Design the large gear of a hand drive that triples the crank's speed. All distances are along its own axis from the point where the two axes cross, at 90°.

The mating pinion is nylon (PA6) and has 14 straight teeth of module 2 at the heel, 20° pressure angle and a profile shift of +0.35; its teeth begin 29 mm from the crossing point along its axis. Your gear sits on a 10 mm shaft with a 5.1 mm cross hole at 29.5 mm, for an M5 bolt and lock nut. Its back runs against a bearing face at 38 mm, which takes the thrust.

Peak torque is 5.4 Nm. A lid and passing combs limit the radius to 45 mm. It runs dry above open honey, is washed hot, and slides off its shaft for that. We need 3,000 a year.

Running dry against another gear over food rules out greased steel, so I mould the wheel in acetal. Three to one on 14 teeth makes 42, with a shift of -0.35 to suit the pinion. The teeth run from 29 to 42.5 mm radius and leave the mould along the axis. At their mean radius the load is 5.4 Nm / 0.036 m = 150 N. The pair has 0.4 mm of backlash.

A 3 mm web with six ribs behind it joins rim and hub, which keeps the walls even. The hub is 20 mm across and ends at 37.9 mm, 0.1 mm short of the bearing face. Its 10.1 mm bore slides on the shaft.

Two flats, 18 mm apart, seat the cross bolt's head and nut. The bolt bears on about 4 mm of hub each side: 5.4 Nm / 14 mm = 390 N on 20 mm², or 20 MPa, well below acetal's yield.

CAD program (FreeCAD, mm):

```python
"""Bevel wheel."""

import FreeCAD as App
import Part
from FreeCAD import Vector
from math import acos, asin, atan, cos, hypot, pi, radians, sin, tan

BRACKETS_AT = (40, 144)
BUSH_FLANGE = 2
SHAFT_PLAY = 0.1
MODULE, WHEEL_TEETH, PINION_TEETH, PRESSURE, SHIFT, BACKLASH = 2, 42, 14, radians(20), 0.35, 0.4
TOE, HEEL_R, GEAR_BORE = 29, 42.5, 10.1
WHEEL_WEB, WHEEL_BACK, WHEEL_HUB = (13, 16), 20.5, (10, BRACKETS_AT[0] - BUSH_FLANGE - SHAFT_PLAY)
WHEEL_HUB_D, WHEEL_FLATS, WHEEL_DRAFT, WHEEL_RIBS, WHEEL_RIB, WHEEL_RIB_END = 20, 18, 0.6, 6, 1.8, 23
WHEEL_BOLT_AT = 29.5
WHEEL_BOLT_HOLE = 5.1

ORIGIN, Y_AXIS, Z_AXIS = Vector(0, 0, 0), Vector(0, 1, 0), Vector(0, 0, 1)


def turned(points):
    """Revolves the outline (r, z) about z."""
    outline = Part.makePolygon([Vector(r, 0, z) for r, z in points + points[:1]])
    return Part.Face(outline).revolve(ORIGIN, Z_AXIS, 360)


def spline(points):
    """Edge of a smooth curve through the points."""
    curve = Part.BSplineCurve()
    curve.interpolate(points)
    return curve.toShape()


def bevel_cones(teeth, shift):
    """Root, pitch and tip angle of a straight bevel gear."""
    distance = MODULE * hypot(WHEEL_TEETH, PINION_TEETH) / 2
    pitch = asin(MODULE * teeth / 2 / distance)
    return pitch - atan(MODULE * (1.25 - shift) / distance), pitch, pitch + atan(MODULE * (1 + shift) / distance)


def tooth_gap(teeth, shift, near, far):
    """One gap with spherical involute flanks, from near to far below the cones' apex."""
    root, pitch, tip = bevel_cones(teeth, shift)
    base = asin(sin(pitch) * cos(PRESSURE))
    involute = lambda g: acos(cos(g) / cos(base)) / sin(base) - acos(tan(base) / tan(g))
    half = (pi / 2 - 2 * shift * tan(PRESSURE) + BACKLASH / 2 / MODULE) / teeth - involute(pitch)
    start = max(root + 0.004, base + 0.001)
    flank = [(g, half + involute(g)) for g in (start + (tip + 0.004 - start) * k / 5 for k in range(6))]
    sections = []
    for h in (near, far):
        point = lambda g, a: Vector(h * tan(g) * cos(a), h * tan(g) * sin(a), -h)
        left, right = [[point(g, side * a) for g, a in flank] for side in (1, -1)]
        top = Part.makePolygon([left[-1], point(tip + 0.01, 0), right[-1]])
        bottom = Part.makePolygon([
            right[0], point(root, -0.7 * flank[0][1]), point(root, 0.7 * flank[0][1]), left[0],
        ])
        sections.append(Part.Wire([spline(left)] + top.Edges + [spline(right[::-1])] + bottom.Edges))
    return Part.makeLoft(sections, True, True)


drilled = True

slope, hub = 1 / tan(bevel_cones(WHEEL_TEETH, -SHIFT)[2]), WHEEL_HUB_D / 2
wheel = turned([
    (0, -WHEEL_HUB[0]), (hub - 2.7, -WHEEL_HUB[0]), (hub - 2.5, -WHEEL_WEB[0]), (TOE - 1.5, -WHEEL_WEB[0]), (TOE, -TOE * slope),
    (HEEL_R - 0.2, -(HEEL_R - 0.2) * slope), (HEEL_R, -WHEEL_BACK), (HEEL_R - 2, -WHEEL_BACK), (TOE - 1.5, -WHEEL_WEB[1]),
    (hub, -WHEEL_WEB[1]), (hub - 0.25, -WHEEL_HUB[1]), (0, -WHEEL_HUB[1]),
])
wheel = wheel.makeFillet(0.8, [
    e for e in wheel.Edges
    if isinstance(e.Curve, Part.Circle) and -WHEEL_WEB[1] - 0.01 < e.CenterOfMass.z < -WHEEL_WEB[0] + 0.01
])
# the seam goes under a rib and into a tooth gap, where it splits no face
wheel = wheel.rotated(ORIGIN, Z_AXIS, 180 / WHEEL_RIBS + 1.2)

rib_top = 1 - WHEEL_WEB[1]
rib_bottom = rib_top - WHEEL_HUB[1]
rib_narrow = WHEEL_RIB / 2 - WHEEL_HUB[1] * tan(radians(0.5))
rib = Part.Face(Part.makePolygon([
    Vector(-HEEL_R, -WHEEL_RIB / 2, rib_top),
    Vector(-HEEL_R, -rib_narrow, rib_bottom),
    Vector(-HEEL_R, rib_narrow, rib_bottom),
    Vector(-HEEL_R, WHEEL_RIB / 2, rib_top),
    Vector(-HEEL_R, -WHEEL_RIB / 2, rib_top),
])).extrude(Vector(2 * HEEL_R, 0, 0))
ribs = [rib.rotated(ORIGIN, Z_AXIS, (180 + 360 * k) / WHEEL_RIBS) for k in range(WHEEL_RIBS // 2)]
ribs = (
    ribs[0].multiFuse(ribs[1:])
    .common(turned([(0, 0), (HEEL_R - 5, 0), (HEEL_R - 5, 1.5 - WHEEL_BACK), (hub, -WHEEL_RIB_END), (0, -WHEEL_RIB_END)]))
    .cut(turned([(TOE - 1.5, 0), (HEEL_R, 0), (HEEL_R, 0.5 - WHEEL_BACK), (HEEL_R - 2, 0.5 - WHEEL_BACK), (TOE - 1.5, 0.5 - WHEEL_WEB[1])]))
)
wheel = wheel.fuse(ribs)

gap = tooth_gap(WHEEL_TEETH, -SHIFT, 8, WHEEL_BACK)
gaps = [gap.rotated(ORIGIN, Z_AXIS, 360 * k / WHEEL_TEETH) for k in range(WHEEL_TEETH)]
wheel = wheel.cut(gaps)

# seats for the cross bolt's head and nut
seat_height = 2 * (WHEEL_HUB[1] - WHEEL_BOLT_AT) + 0.4
seat = (
    Part.makeBox(hub, WHEEL_HUB_D, seat_height, Vector(0, -WHEEL_HUB_D / 2, -seat_height / 2))
    .rotated(ORIGIN, Y_AXIS, WHEEL_DRAFT)
    .translated(Vector(WHEEL_FLATS / 2, 0, -WHEEL_BOLT_AT))
)
wheel = wheel.cut(seat).cut(seat.rotated(ORIGIN, Z_AXIS, 180))

if drilled:
    wheel = wheel.cut(Part.makeCylinder(GEAR_BORE / 2, WHEEL_HUB[1], Vector(0, 0, -WHEEL_HUB[1])))
    wheel = wheel.cut(
        Part.makeCylinder(WHEEL_BOLT_HOLE / 2, 2 * WHEEL_HUB_D, Vector(-WHEEL_HUB_D, 0, -WHEEL_BOLT_AT), Vector(1, 0, 0))
    )

result = wheel
Part.show(result)
```
